Needed: the middle shaft of a two-stage reduction gear in an electric cart's rear axle, running in oil, 15,000 a year. Along the shaft from its right end, a 6304 bearing (20 bore) sits at 0 to 15, a 58-tooth driven gear with a 26 bore at 20 to 38, and a 6004 bearing (20 bore) at 146 to 158.

The shaft must drive a 65-tooth wheel of normal module 2.5, 20° pressure angle and 15° right-hand helix, 24 wide and centred at 54, on an axis 107.4 mm away. The driven gear has a left-hand helix and goes on from the right. Torque is 22 N m continuous and 150 N m at peak, in both directions.

The distance of 107.4 leaves room for 83 teeth in all, so the pinion has 18. Its root is only about 40 across, too little for a separate gear on a stout shaft, so I cut the teeth on the shaft itself. They are left-handed, like the driven gear's, so that the two thrusts oppose each other, and 25 wide to cover the wheel.

The shaft is turned from 16MnCr5 bar and hobbed. The pinion is case-hardened to 60 HRC and the seats are ground. The driven gear sits on 26.03, a press fit of 0.03 that carries about 230 N m at a friction of 0.12. An 8 mm key, sunk 4 deep, is the safeguard. A 33 mm collar stops the gear short of the pinion.

At peak the teeth push with 150/0.0233 = 6.4 kN. The far bearing answers with about 3 kN, which bends the 26 mm shank beside the pinion with some 150 MPa.

CAD program (build123d, mm):

```python
"""Layshaft. z runs along it from right to left, and its right end is at z = 54."""

import math
from build123d import *

Z = Vector(0, 0, 1)
CUT = Mode.SUBTRACT
FIT = 0.012  # a bearing's rotating ring sits this tight
HELIX = 15
STAGE_2 = (2.5, 18, 65)
STAGE_1_X, STAGE_2_X, GEAR_W, PINION_W = 83, 108, (18, 24), (20, 25)
CASE_X = (46, 223)
LAY_BEARING = "6304"  # at the layshaft's right end, next to both its gears


def side(x=0):
    """A plane along the shaft: its coordinates are y and z, its normal +x."""
    return Plane.YZ.offset(x)


def polar(r, angle):
    return r * math.cos(math.radians(angle)), r * math.sin(math.radians(angle))


def oblong(u0, u1, v0, v1, r=0):
    return [(u0, v0, r), (u1, v0, r), (u1, v1, r), (u0, v1, r)]


def profile(corners, plane=Plane.XY, inset=0):
    """A sketch through corners (u, v, radius), drawn in by inset."""
    points = [Vector(*c[:2]) for c in corners]
    if sum(a.cross(b).Z for a, b in zip(points, points[1:] + points[:1])) < 0:
        corners, points = corners[::-1], points[::-1]
    ends, edges = [], []
    for k, p in enumerate(points):
        a, b = (p - points[k - 1]).normalized(), (points[(k + 1) % len(points)] - p).normalized()
        turn = math.atan2(a.cross(b).Z, a.dot(b))
        p += Z.cross(a + b) * (inset / (1 + a.dot(b)))
        r = corners[k][2] if len(corners[k]) > 2 else 0
        r = max(r - inset * math.copysign(1, turn), 1) if r else 0
        run = r * math.tan(abs(turn) / 2)
        ends.append((p - a * run, p + b * run, a))
    for (start, end, way), after in zip(ends, ends[1:] + ends[:1]):
        if (end - start).length > 1e-6:
            edges.append(Edge.make_tangent_arc(start, way, end))
        if (after[0] - end).length > 1e-6:
            edges.append(Edge.make_line(end, after[0]))
    return plane * Face(Wire(edges))


def prism(corners, plane, depth, inset=0):
    return Solid.extrude(profile(corners, plane, inset), plane.z_dir * depth)


def lathe(section, mode=Mode.ADD):
    """Revolves a half section (r, z, radius) about z in the piece being built."""
    revolve(profile(section, Plane.XZ), Axis.Z, mode=mode)


BEARINGS = {"6004": (20, 42, 12), "6005": (25, 47, 12), "6204": (20, 47, 14), "6304": (20, 52, 15), "6206": (30, 62, 16), "6008": (40, 68, 15)}


def stepped(steps, edge=0.5):
    """The half section of a shaft from (z, diameter to the next z) rows, its ends chamfered."""
    points = [p for (z, d), (end, _) in zip(steps, steps[1:]) for p in ((d / 2, z), (d / 2, end))]
    (r0, z0), (r1, z1) = points[0], points[-1]
    return [(0, z0), (r0 - edge, z0), (r0, z0 + edge), *points[1:-1], (r1, z1 - edge), (r1 - edge, z1), (0, z1)]


def pitch_radius(module, teeth, helix=0):
    return module * teeth / 2 / math.cos(math.radians(helix))


def flank(module, teeth, angle, helix=0, backlash=0.0, addendum=1.0, dedendum=1.25, steps=4):
    """Points (radius, half angle of the tooth) up an involute flank."""
    r = pitch_radius(module, teeth, helix)
    across_ = math.atan(math.tan(math.radians(angle)) / math.cos(math.radians(helix)))
    base, root, tip = r * math.cos(across_), r - dedendum * module, r + addendum * module
    involute = lambda a: math.tan(a) - a
    radii = [max(base, root) + (tip - max(base, root)) * (k / steps) ** 1.4 for k in range(steps + 1)]
    points = [(v, math.degrees(math.pi / 2 / teeth - backlash / 2 / r + involute(across_) - involute(math.acos(min(base / v, 1))))) for v in radii]
    return [(root, points[0][1])] * (root < base) + points


GEAR_BACKLASH = 0.16


def gear_d(module, teeth):
    return round(2 * (pitch_radius(module, teeth, HELIX) + module), 1)


def helical(module, teeth, hand, middle, width):
    """Helical teeth, one of them on +x in the middle of the face."""
    points, edges = flank(module, teeth, 20, HELIX, GEAR_BACKLASH), []
    twist = hand * math.degrees(width * math.tan(math.radians(HELIX)) / pitch_radius(module, teeth, HELIX))
    for k in range(teeth):
        up, down, after = ([Vector(*polar(r, 360 * j / teeth + s * a - twist / 2), middle - width / 2) for r, a in points[::-s]] for j, s in ((k, -1), (k, 1), (k + 1, -1)))
        edges += [Edge.make_spline(up), Edge.make_line(up[-1], down[0]), Edge.make_spline(down), Edge.make_line(down[-1], after[0])]
    return Solid.extrude_linear_with_rotation(Face(Wire(edges)), (0, 0, middle - width / 2), Z * width, twist)


SMALL_SEAT = 11
JOURNALS = (CASE_X[0] + SMALL_SEAT + 12, CASE_X[1] - SMALL_SEAT - 12)
LAY_BEARING_D, LAY_BEARING_W = BEARINGS[LAY_BEARING][1:]


def face_of(middle, width):
    return middle - width / 2, middle + width / 2


LAY_TEETH = face_of(STAGE_2_X, PINION_W[1])
LAY_GEAR = face_of(STAGE_1_X, GEAR_W[0])
LAY_SEAT = 26
KEY_W = 8
LAY_SHAFT = [(JOURNALS[0] - LAY_BEARING_W, 20 + FIT), (JOURNALS[0], LAY_SEAT + 0.03), (LAY_GEAR[1], 33), (LAY_TEETH[0], gear_d(*STAGE_2[:2])), (LAY_TEETH[1], 26), (JOURNALS[1], 20 + FIT), (JOURNALS[1] + 12, 0)]
KEY_L, KEY_DEPTH = 16, 4


def blank_under(steps, teeth):
    """A shaft's section with its gear turned down to the shaft, for the teeth to stand on."""
    return stepped([(z, 27 if z == teeth[0] else d) for z, d in steps])


def key_shape(height):
    return prism(oblong(-KEY_W / 2, KEY_W / 2, *face_of(STAGE_1_X, KEY_L), KEY_W / 2 - 0.01), side(LAY_SEAT / 2 - KEY_DEPTH), height)


with BuildPart() as shaft:
    lathe(blank_under(LAY_SHAFT, LAY_TEETH))
    add(helical(*STAGE_2[:2], -1, STAGE_2_X, PINION_W[1]))
    add(key_shape(8), mode=CUT)

result = shaft.part
```
